One carrier under a robot's deck holds both gearmotors, the cells and the switch. Datum: deck underside; x from the centre, y from the front axle. 100 a year.

- Deck: M2 holes at x ±24.5, y 114; strap holes at x ±41.9, y 190; ±46, y 173; ±43.5, y 202 and 212. Tail at y 226.
- Gearmotors: axis y 205, z -12; gearbox 22.4 high, inner face x ±46.6, 3.2 mm holes at y 184.4, z -3.2 and -20.8.
- Cell holder 48 x 58 x 15, loaded from below; stays put at cell changes.
- Lid 50.8 x 2, top at z -16.8, sides and rear bevelled 1.6 at 45°, slides in from the front; M3 screw at y 160.8.
- Switch 12.7 x 6.6 x 6.4, worked from behind.
- Board on the M2 bolts: rear edge y 140, top z -4.4.

A leaning hand puts 14 N on each wheel, at x ±87.

One ABS print sets both motors in line and needs no mould. It is built with the deck face on the bed, so the lid's track flares and the holder's ledges close in at 45° without support.

The holder and the switch drop in from above, and the deck shuts them in. Sloping ledges, 1.4 mm wide, keep the holder there when the cells come out below.

Each gearbox is screwed to a 3.4 mm cheek with pockets that stop the nuts from turning, and a gusset ties the cheek to the box. A 0.8 mm pad fills the space between gearbox and deck, so the wheel's load goes up by contact. Straps through the deck take the levering of the overhung wheel.

Two rails, 4.4 mm high, run forward to posts at the M2 holes. They set the carrier square on the deck and space the board. An ear at the box's front takes a threaded insert for the lid's screw.

CAD program (CadQuery, mm):

```python
"""Housing. One carrier for both gearmotors, the cell holder, the switch and the board; it hangs under z = 0"""

from math import cos, radians, sin, sqrt
import cadquery as cq

WHEELBASE = 205
DECK_Z = 46  # underside of the deck
REAR_D = 68
LEAD_IN = 0.3  # at bores and shaft ends
PLAY = 0.3  # between printed pieces and what slides into them
TAIL_Y = 226
BOLT_X, BOLT_Y, M2_CLEAR = 24.5, 114, 2.4
STRAP_W = 2.5
TIE_HOLE = 3.6
TIE_SEAT = sqrt(TIE_HOLE**2 - STRAP_W**2) / 2  # from a hole's centre to the strap that is drawn against its wall
BARREL_TIE_Y = 173
WING_TIE_X, WING_TIE_Y, WING_TIE_SPAN = 43.5, 207, 10  # fore and aft, through a wing of the housing
REAR_DROP = DECK_Z - REAR_D / 2
WALL = 1.6
MOTOR_X = 56  # middle of a gearbox
GEARBOX_W = 18.8
GEARBOX_H = 22.4
COLLAR_W = 17.4
MOUNT_Y = 20.6
MOUNT_PITCH = 17.6
M3_CLEAR, M3_FLATS = 3.4, 5.5
HOLDER_W = 48
HOLDER_L = 58
HOLDER_H = 15
HOLDER_T = 1.3
CRADLE_D = 14.7
CELL_Z = -HOLDER_T - CRADLE_D / 2
CONTACT_T = 0.3
TAG_REACH = 8
TAG_ANGLE = 40
CONTACT_Y = HOLDER_L / 2 - HOLDER_T  # back of a contact
ENDS = (-1, 1)
WIRE_D = 1  # 26 AWG with thin insulation
LEAD_Y = CONTACT_Y - CONTACT_T - WIRE_D / 2
LEAD_Z = CELL_Z + TAG_REACH * sin(radians(TAG_ANGLE))
BAY_W, BAY_L = HOLDER_W + 2 * PLAY, HOLDER_L + 2 * PLAY
BAY_Y = TAIL_Y - WALL - BAY_L / 2
BOX_W, BOX_FRONT = BAY_W + 2 * WALL, BAY_Y - BAY_L / 2 - WALL
BOX_H, LEDGE = 16.8, 1.4
WING_T, WING_FRONT, WING_REAR, WING_R, WINDOW_FRAME = 2, 169, 216, 2, 3
CHEEK_T, CHEEK_FRONT, CHEEK_REAR, NUT_WEB, GUSSET_H = 3.4, 178, 196, 1.4, 12
CHEEK_WINDOW = 10
CHEEK_X, CHEEK_H = MOTOR_X - GEARBOX_W / 2, REAR_DROP + GEARBOX_H / 2  # the face that the gearbox is screwed to
PAD_T = REAR_DROP - GEARBOX_H / 2
RAIL_W, RAIL_H, RAIL_ROOT_W, RAIL_ROOT_H, POST_D = 3, 4.4, 7, 7, 6.5
LOOM_X, LOOM_HOLE = 30.5, 3.5
BARREL_TIE_LEGS = (MOTOR_X - COLLAR_W / 2, MOTOR_X + COLLAR_W / 2)
LID_W = 50.8
LID_T = 2
LID_BEVEL = 1.6
RIM_T = 2.4
RIM_LAND = 0.6
EAR_D, EAR_RECESS, INSERT_D, INSERT_L = 10, 4.4, 4, 4
EAR_Y = BOX_FRONT + WALL - EAR_D / 2
CLIP_D = 6
SWITCH_L, SWITCH_W, SWITCH_H, SWITCH_PITCH, SWITCH_PIN_L = 12.7, 6.6, 6.4, 4.7, 3.5  # SS12D10
SLIDER_W = 3.8
SWITCH_THROW = 3
SWITCH_X, SWITCH_PLAY = -34.5, 0.2
SWITCH_Y, SWITCH_Z = TAIL_Y - WALL - SWITCH_PLAY - SWITCH_H, -SWITCH_PLAY - SWITCH_W / 2  # middle of its base
BOARD_REAR = 26


def dovetail(play):
    """The lid's plate under z = 0, bevelled along both sides and the rear; with play, its track in the housing"""
    return (
        cq.Workplane(origin=(0, BOX_FRONT, -LID_T))
        .box(LID_W + 2 * play, TAIL_Y - WALL - PLAY + play - BOX_FRONT, LID_T, centered=(True, False, False))
        .faces("<Z")
        .edges("not <Y")
        .chamfer(LID_BEVEL)
    )


def motor_wing():
    """The right wing of the housing: a pad that the gearmotor is tied against, the cheek that it is screwed to, and a rail to the bolt"""
    wall, mount, inner = BOX_W / 2, WHEELBASE - MOUNT_Y, CHEEK_X - CHEEK_T
    pad = (
        cq.Workplane(origin=(wall, WING_FRONT, -PAD_T))
        .box(BARREL_TIE_LEGS[1] - wall, WING_REAR - WING_FRONT, PAD_T, centered=False)
        .edges("|Z and >X")
        .fillet(WING_R)
    )
    plate = cq.Workplane(origin=(wall, WING_FRONT, -WING_T)).box(
        CHEEK_X - wall, WING_REAR - WING_FRONT, WING_T, centered=False
    )
    # A window for the upper nut and the gearbox's tie, one to save weight, and holes for the other two ties
    rear_window = (
        cq.Workplane(origin=(wall + WINDOW_FRAME, CHEEK_REAR + WINDOW_FRAME, -WING_T))
        .box(
            WING_TIE_X - TIE_HOLE / 2 - wall - 2 * WINDOW_FRAME,
            WING_REAR - CHEEK_REAR - 3 * WINDOW_FRAME,
            WING_T,
            centered=False,
        )
        .edges("|Z")
        .fillet(WALL / 2)
    )
    front_window = (
        cq.Workplane(origin=(wall + WINDOW_FRAME, CHEEK_FRONT, -WING_T))
        .box(inner - wall - WINDOW_FRAME, CHEEK_REAR - WALL - CHEEK_FRONT, WING_T, centered=False)
        .edges("|Z")
        .fillet(WALL / 2)
    )
    tie_holes = (
        cq.Workplane()
        .pushPoints(
            [
                (BARREL_TIE_LEGS[0] - TIE_SEAT, BARREL_TIE_Y),
                (WING_TIE_X, WING_TIE_Y - WING_TIE_SPAN / 2),
                (WING_TIE_X, WING_TIE_Y + WING_TIE_SPAN / 2),
            ]
        )
        .circle(TIE_HOLE / 2)
        .extrude(-WING_T)
    )
    wing = pad.union(plate).cut(rear_window).cut(front_window).cut(tie_holes)
    # Cheek and gusset; the cell leads are threaded through the gusset
    cheek = (
        cq.Workplane(origin=(inner, CHEEK_FRONT, -CHEEK_H))
        .box(CHEEK_T, CHEEK_REAR - CHEEK_FRONT, CHEEK_H, centered=False)
        .edges("|X and <Y and <Z")
        .fillet(WALL)
    )
    cheek_window = (
        cq.Workplane("YZ", origin=(CHEEK_X, (CHEEK_FRONT + CHEEK_REAR) / 2, -REAR_DROP))
        .polygon(4, CHEEK_WINDOW)
        .extrude(-CHEEK_T)
    )
    gusset = (
        cq.Workplane("XZ", origin=(0, CHEEK_REAR, 0))
        .polyline([(wall, 0), (wall, -GUSSET_H), (inner, -CHEEK_H), (inner, 0)])
        .close()
        .moveTo(LOOM_X, -WING_T - LOOM_HOLE / 2)
        .rect(LOOM_HOLE, LOOM_HOLE)
        .extrude(WALL)
    )
    wing = wing.union(cheek.cut(cheek_window)).union(gusset)
    # The TT gearmotor's hole pattern; open pockets keep the lock nuts from turning
    screws = [(mount, -REAR_DROP - MOUNT_PITCH / 2), (mount, -REAR_DROP + MOUNT_PITCH / 2)]
    boss = (
        cq.Workplane("YZ", origin=(CHEEK_X, 0, 0))
        .moveTo(*screws[0])
        .circle(M3_CLEAR / 2 + NUT_WEB)
        .extrude(-NUT_WEB)
    )
    screw_holes = (
        cq.Workplane("YZ", origin=(CHEEK_X, 0, 0))
        .pushPoints(screws)
        .circle(M3_CLEAR / 2)
        .extrude(-NUT_WEB)
    )
    nut_pockets = (
        cq.Workplane("YZ", origin=(CHEEK_X - NUT_WEB, 0, 0))
        .pushPoints(screws)
        .polygon(6, (M3_FLATS + PLAY) / cos(radians(30)))
        .extrude(NUT_WEB - CHEEK_T)
        .moveTo(mount, 0)
        .rect(M3_FLATS - 2 * PLAY, M3_FLATS)
        .extrude(NUT_WEB - CHEEK_T)
    )
    wing = wing.union(boss).cut(screw_holes).cut(nut_pockets)
    # The rail sets the housing square on the deck, and carries the board
    rail = (
        cq.Workplane()
        .polyline([(wall - RAIL_W, BOLT_Y), (wall, BOLT_Y), (wall, BOX_FRONT), (wall - RAIL_ROOT_W, BOX_FRONT)])
        .close()
        .extrude(-RAIL_H)
        .moveTo(BOLT_X, BOLT_Y)
        .circle(POST_D / 2)
        .extrude(-RAIL_H)
        .moveTo(BOLT_X, BOLT_Y)
        .circle(M2_CLEAR / 2)
        .cutBlind(-RAIL_H)
    )
    rail_root = (
        cq.Workplane("YZ", origin=(wall, 0, 0))
        .polyline([(BOLT_Y + BOARD_REAR + PLAY, -RAIL_H), (BOX_FRONT, -RAIL_ROOT_H), (BOX_FRONT, -RAIL_H)])
        .close()
        .extrude(-RAIL_W)
    )
    return wing.union(rail.union(rail_root))


wall, rim, top = BOX_W / 2, LID_W / 2 + PLAY + RIM_T, BOX_H + LID_T + RIM_LAND

# Cell box, which flares to take the lid's track
side = [(wall, 0), (wall, WALL - BOX_H + rim - wall), (rim, WALL - BOX_H), (rim, -top)]
housing = (
    cq.Workplane("XZ", origin=(0, BOX_FRONT, 0))
    .polyline(side + [(-x, z) for x, z in reversed(side)])
    .close()
    .extrude(BOX_FRONT - TAIL_Y)
    .faces("<Z")
    .edges("not <Y")
    .chamfer(RIM_LAND)
)
track = dovetail(PLAY).translate((0, 0, -BOX_H))
housing = housing.cut(track.faces("<Z").wires().toPending().extrude(-RIM_LAND))

# The holder goes in from the deck's side, and the deck shuts it in against a sloping ledge at each end
end, seat = BAY_L / 2, HOLDER_H - PLAY
half = [(end, 0), (end, -seat), (end - LEDGE, -seat - LEDGE), (end - LEDGE, -BOX_H)]
bay = (
    cq.Workplane("YZ")
    .polyline([(BAY_Y - y, z) for y, z in half] + [(BAY_Y + y, z) for y, z in reversed(half)])
    .close()
    .extrude(BAY_W / 2, both=True)
)
lead_notches = (
    cq.Workplane()
    .pushPoints([(end * (BAY_W + WALL) / 2, BAY_Y + end * LEAD_Y) for end in ENDS])
    .rect(WALL, 2 * WIRE_D)
    .extrude(LEAD_Z - WIRE_D)
)
housing = housing.cut(bay).cut(lead_notches)

wing = motor_wing()
housing = housing.union(wing).union(wing.mirror("YZ"))

# Ear for the lid's screw; its recess is open to the front, so that the undone screw and its clip slide out with the lid
ear_r, clip_r = EAR_D / 2, CLIP_D / 2 + PLAY
ear = (
    cq.Workplane(origin=(0, EAR_Y, 0))
    .moveTo(-ear_r, ear_r)
    .lineTo(-ear_r, 0)
    .threePointArc((0, -ear_r), (ear_r, 0))
    .lineTo(ear_r, ear_r)
    .close()
    .extrude(-BOX_H)
)
recess = (
    cq.Workplane(origin=(0, EAR_Y, -BOX_H))
    .moveTo(-clip_r, -EAR_D)
    .lineTo(-clip_r, 0)
    .threePointArc((0, clip_r), (clip_r, 0))
    .lineTo(clip_r, -EAR_D)
    .close()
    .extrude(EAR_RECESS)
)
insert_hole = (
    cq.Workplane(origin=(0, EAR_Y, EAR_RECESS - BOX_H)).circle(INSERT_D / 2).extrude(INSERT_L + WALL)
)
lead_in = cq.Solid.makeCone(
    INSERT_D / 2 + LEAD_IN, INSERT_D / 2, LEAD_IN, pnt=cq.Vector(0, EAR_Y, EAR_RECESS - BOX_H)
)
housing = housing.union(ear).cut(recess).cut(insert_hole).cut(cq.Workplane(obj=lead_in))

# Pocket for the switch, which the deck shuts too, with notches for its slider and its pins
pocket = (SWITCH_L + 2 * SWITCH_PLAY, SWITCH_H + 2 * SWITCH_PLAY, SWITCH_W + 2 * SWITCH_PLAY)
case_w = pocket[0] / 2 + WALL - SWITCH_X - wall
case = cq.Workplane(origin=(-wall - case_w, WING_REAR, -pocket[2] - WALL)).box(
    case_w, TAIL_Y - WING_REAR, pocket[2] + WALL, centered=False
)
pins = SWITCH_H / 2 + SWITCH_PIN_L + WIRE_D
switch = (
    cq.Workplane(origin=(SWITCH_X, SWITCH_Y + SWITCH_H / 2, 0))
    .rect(pocket[0], pocket[1])
    .extrude(-pocket[2])
    .moveTo(0, SWITCH_H / 2)
    .rect(SLIDER_W + SWITCH_THROW + 4 * PLAY, SWITCH_H)
    .extrude(SWITCH_Z - SLIDER_W / 2 - 2 * PLAY)
    .moveTo(0, -pins / 2)
    .rect(2 * SWITCH_PITCH + WALL, pins)
    .extrude(SWITCH_Z - WALL)
)
housing = housing.union(case).cut(switch)

result = housing
```
